Driven rollers and blades in a wire machine are boxed in by a cover. This is its front and top, wiped clean of copper slugs; 60 a year. Sizes are from the blades (x) and the wire (z); the machine's plate is 90 behind the front's inside and ends at z 92.

- Rollers, 42 across, at x −95 and 50, z ±23; the upper ones rise 6. All must be reachable through a window.
- Window: clear, 3 thick, opening upward on two hinges at x −73 and 27, each with M4 screws 25 apart. Its catch has an M5 screw at x −58, z −64.
- Posts with M5 threads at (−105, 84), (60, 84), (−110, −64) and (−47, −100).
- Side panels, 1.5 thick, with inner faces at x −123 and 78. Their floors lie at z −78 and −53 and end in a chute, x ±32, down to z −144.
- A bearing block behind reaches z 96.
- No gap over 10.

Front and top are one piece of stainless 304, laser-cut and folded once, so no seam runs along the upper front edge. Stainless needs no coat that slugs could chip.

The sheet is 3 mm thick. That gives the hinges' M4 threads four turns and lets the 3 mm window lie flush. The opening runs from x −119 to 74 and z −46 to 62. The rollers span x −116 to 71 and z −44 to 50, so all of them can be reached.

The top's underside is 100 mm above the wire, 4 mm over the bearing block. It ends 2 mm before the plate's face and 8 mm above its top edge, which leaves a slit of about 8 mm, under the 10 mm allowed.

Below, the outline follows the side panels' stepped floors and the chute, and covers their edges for welding. An apron to the left of the chute reaches the lowest post. Posts and catch get 5.5 mm clearance holes.

Hands reach in through the opening and wipe the sheet, and laser-cut stainless left sharp would cut them. So the edges of the outline, the opening and the clearance holes are broken by 0.3 mm on both sides, while the sheet is still flat. The hinges' M4 holes are drilled and tapped after that, which keeps their four turns whole; the hinges and their screws cover these edges.

The part in CadQuery (millimetres):

```python
"""Cover face, seen from the front. x runs from the machine's left side, with the blades at 550; y is the height above the floor (the brief's z), with the wire at 980; the inside is z = 0. Its top is folded back as the roof."""

import cadquery as cq

CLEAR = {3: 3.4, 4: 4.5, 5: 5.5, 6: 6.6, 8: 9}
SKIN = 1.5
EDGE_BREAK = 0.3  # of cut edges that a hand meets
CUT_X = 550
COVER_OUT, COVER_T, COVER_BACK, COVER_TOP, COVER_FOOT = 90, 3, 2, 1080, 836  # the last two are heights
COVER_WALLS, COVER_FLOORS, HOPPER = (427, 628), (902, 927), 32  # inside, left and right; the hopper's walls stand so far from the blades
COVER_POSTS = [(445, 1064), (610, 1064), (440, 916), (503, 880)]
WINDOW_OPENING, WINDOW_GAP, WINDOW_R, WINDOW_HINGES, WINDOW_CATCH = (431, 624, 934, 1042), 2, 4, (477, 577), (492, 916)
TORQUE_HINGE_HOLES = 25


def holes(d, spots):
    """Cutters for holes through the front."""
    return cq.Workplane("XY").pushPoints(spots).circle(d / 2).extrude(COVER_T)


WINDOW_HINGE_Z = WINDOW_OPENING[3] - WINDOW_GAP / 2


def window_hinge_screws(side):
    """In the cover (1) or in the window (-1)."""
    half = TORQUE_HINGE_HOLES / 2
    return [(x + u, WINDOW_HINGE_Z + side * half) for x in WINDOW_HINGES for u in (-half, half)]


left, right, apron = COVER_WALLS[0] - 2 * SKIN, COVER_WALLS[1] + 2 * SKIN, COVER_POSTS[-1][0] - 12
low, high, hopper, bend = COVER_FLOORS[0] - 2 * SKIN, COVER_FLOORS[1] - SKIN, CUT_X + HOPPER + 2 * SKIN, COVER_TOP - COVER_T
x0, x1, z0, z1 = WINDOW_OPENING

front = (
    cq.Workplane("XY")
    .polyline([(left, bend), (left, low), (apron, low), (apron, COVER_FOOT), (hopper, COVER_FOOT), (hopper, high), (right, high), (right, bend)])
    .close()
    .extrude(COVER_T)
    .edges("|Z").edges("<X or >X").filter(lambda e: e.Center().y < bend - 1)
    .fillet(2)
    .edges("|Z").filter(lambda e: apron - 1 < e.Center().x < hopper + 1)
    .fillet(3)
)

roof = (
    cq.Workplane("YZ", origin=(left, 0, 0))
    .moveTo(bend - 1, COVER_T)
    .lineTo(bend, COVER_T)
    .tangentArcPoint((COVER_TOP + COVER_T, -COVER_T), relative=False)
    .lineTo(COVER_TOP + COVER_T, COVER_BACK - COVER_OUT)
    .lineTo(COVER_TOP, COVER_BACK - COVER_OUT)
    .lineTo(COVER_TOP, -COVER_T)
    .tangentArcPoint((bend, 0), relative=False)
    .lineTo(bend - 1, 0)
    .close()
    .extrude(right - left)
)

window = (
    cq.Workplane("XY", origin=((x0 + x1) / 2, (z0 + z1) / 2, 0))
    .rect(x1 - x0, z1 - z0)
    .extrude(COVER_T)
    .edges("|Z")
    .fillet(WINDOW_R)
)

face = front.union(roof).cut(window).cut(holes(CLEAR[5], COVER_POSTS + [WINDOW_CATCH]))
cuts = face.faces().sort(lambda f: f.Area())[:-6]  # all but the two sides of front, bend and roof
face = cuts.edges().filter(lambda e: abs(e.Length() - COVER_T) > 0.01).chamfer(EDGE_BREAK)  # not those that run through the sheet
face = face.cut(holes(4, window_hinge_screws(1)))  # tapped last, to keep the thread's full length

result = face
```
